On top of a circuit breaker's cradle, 230 V control circuits pass through sliding contacts below a row of terminal blocks. A cover must keep hands off these contacts from the front and from above, and carry the terminals' legend.

Millimetres: x from the centre, y rearward from the cradle's front, z up from the shelf.
- Held by two M4 screws with 8 mm heads, at x ±210, z 383, in brackets whose front faces lie at y 19 and whose tops lie at z 392.
- Terminal blocks stand behind it from x -198.5 to 199.5, in five groups with gaps of 8, 20, 20 and 23 mm between them; their fronts begin at y 79.4.
- Contact holders fill the space inside from y 57 on, up to z 368.5. Seen from above, their live contacts lie 2 mm deep in slots 4.2 mm wide.
- The breaker's contact carriers slide in below, up to z 353.5, and its case, up to z 354. Their sprung wipers can duck under an edge.
- An electrician takes it off often, and should not lose screws.
- Load: hands only. Flame-retardant.
- 20,000 a year.

The contacts need covering on two sides only, so this is an angle: a 2 mm front wall and a top, 441 mm wide. It is injection moulded in PC-ABS V0, which insulates and resists flame. Being open below and behind, it leaves room for the holders and the moving breaker.

The front wall ends at z 356, 2 mm above the breaker's case and 2.5 mm above the contact carriers. The top stops at y 78, 1.4 mm short of the terminal blocks, so little can drop between them. At both ends it runs on beside the blocks. Between the groups of blocks it leaves openings up to 23 mm wide, which pass a finger or a dropped screw. A fingertip might touch the contacts there: a depth of 2 mm is enough only in slots up to 4 mm wide, and theirs are 4.2 mm. So hands are not yet surely kept off from above, and the holders' slots must be narrowed to 4 mm at most. A small screw might touch the contacts too, so the control supply must be off while anyone works at the terminals.

Two keyholes hang it on its screws. Their 9.5 mm openings pass the 8 mm heads; the electrician slackens the screws, lifts the shield 7 mm and pulls it off, and the screws stay in the brackets.

Six gussets, 1.3 mm thick, keep the long corner from folding when someone leans on it. They end at about y 34, well ahead of the holders. A field sunk 0.4 mm into the top takes the legend.

CAD program (OpenSCAD, mm):

```openscad
// Terminal shield.

$fn = 96;
eps = 0.01;

SIDES = [-1, 1];
DRAFT = 0.5;
HALF_W = 220.5;
SHIELD_Y = 17;
SHIELD_Z = [356, 396.5];
SHIELD_T = 2;
SHIELD_SCREW = [210, 383];
SHIELD_SEAM_Y = 38;
SHIELD_REAR = 96;
SHIELD_FIELD = [201, 78];
SHIELD_STEP = 0.4;
SHIELD_RIBS_X = [-175, -105, -35, 35, 105, 175];

low = SHIELD_Z[0];
top = SHIELD_Z[1];
x = SHIELD_SCREW[0];
z = SHIELD_SCREW[1];
field = SHIELD_FIELD[0];
edge = SHIELD_FIELD[1];
back = SHIELD_Y + SHIELD_T;
fall = (SHIELD_REAR - SHIELD_SEAM_Y) * tan(DRAFT) + 2 * SHIELD_STEP;
under = top - 2 * SHIELD_STEP - SHIELD_T;
corner_r = 7;

// Arc in (y, z) that rounds the corner between a wall at y and a roof
// that rises from z by the draft angle.
function roof_corner(y, z, r, steps = 24) = [
    for (i = [0 : steps])
        let (a = 180 - i * (90 - DRAFT) / steps)
            [y + r + r * cos(a), z + r * tan(DRAFT) - r / cos(DRAFT) + r * sin(a)]
];

// Extrudes a profile in (y, z) to both sides of the middle.
module along_x(half) {
    translate([-half, 0, 0])
        rotate([90, 0, 90])
            linear_extrude(2 * half)
                children();
}

// Extrudes a rectangle in (x, z); with draft it narrows toward the end.
module along_y(u0, u1, v0, v1, start, end, draft = DRAFT) {
    length = abs(end - start);
    inset = 2 * length * tan(draft);
    w = u1 - u0;
    h = v1 - v0;
    translate([(u0 + u1) / 2, start, (v0 + v1) / 2])
        rotate([end < start ? 90 : -90, 0, 0])
            linear_extrude(length, scale = [(w - inset) / w, (h - inset) / h])
                square([w, h], center = true);
}

module front() {
    half = HALF_W - fall;
    start = SHIELD_SEAM_Y + eps;
    length = start - SHIELD_Y;
    front_top = top - fall - (SHIELD_SEAM_Y - SHIELD_Y) * tan(DRAFT);
    arc = roof_corner(SHIELD_Y, front_top, SHIELD_T + 1);
    last = arc[len(arc) - 1];

    difference() {
        hull() {
            along_y(-half, half, low + corner_r, top - fall, start, SHIELD_Y);
            for (s = SIDES)
                translate([s * (half - corner_r), start, low + corner_r])
                    rotate([90, 0, 0])
                        cylinder(r1 = corner_r, r2 = corner_r - length * tan(DRAFT), h = length);
        }
        along_x(HALF_W + 5)
            polygon(concat(arc, [
                [last[0], last[1] + 1],
                [SHIELD_Y - 1, last[1] + 1],
                [SHIELD_Y - 1, arc[0][1]]
            ]));
    }
}

module inside() {
    back_top = under - (SHIELD_REAR - back) * tan(DRAFT);
    along_x(HALF_W + 5)
        polygon(concat(
            [[back, low - 5]],
            roof_corner(back, back_top, 1),
            [[SHIELD_REAR + 1, under + tan(DRAFT)], [SHIELD_REAR + 1, low - 5]]
        ));
}

module gussets() {
    intersection() {
        for (u = SHIELD_RIBS_X)
            along_y(u - 0.65, u + 0.65, low + 12, under, back - eps, SHIELD_SEAM_Y);
        along_x(HALF_W)
            polygon([
                [back - eps, low + 20],
                [back, low + 20],
                [SHIELD_SEAM_Y - 4, under],
                [back - eps, under]
            ]);
    }
}

module keyholes() {
    for (s = SIDES)
        translate([s * x, back + eps, z])
            rotate([90, 0, 0])
                linear_extrude(SHIELD_T + 2 * eps) {
                    translate([0, -7])
                        circle(d = 9.5);
                    translate([0, -2])
                        offset(r = 2.2)
                            square([4.5 - 2 * 2.2, 8.5 - 2 * 2.2], center = true);
                }
}

difference() {
    union() {
        difference() {
            union() {
                front();
                along_y(-HALF_W, HALF_W, low, top, SHIELD_REAR, SHIELD_SEAM_Y);
            }
            // field for the terminals' legend
            along_y(-field, field, top - SHIELD_STEP, top + 1,
                    SHIELD_REAR + eps, SHIELD_SEAM_Y - eps, -DRAFT);
            inside();
            along_y(1 - field, field - 1, low, top + 1, edge, SHIELD_REAR + eps, -DRAFT);
        }
        gussets();
    }
    keyholes();
}
```
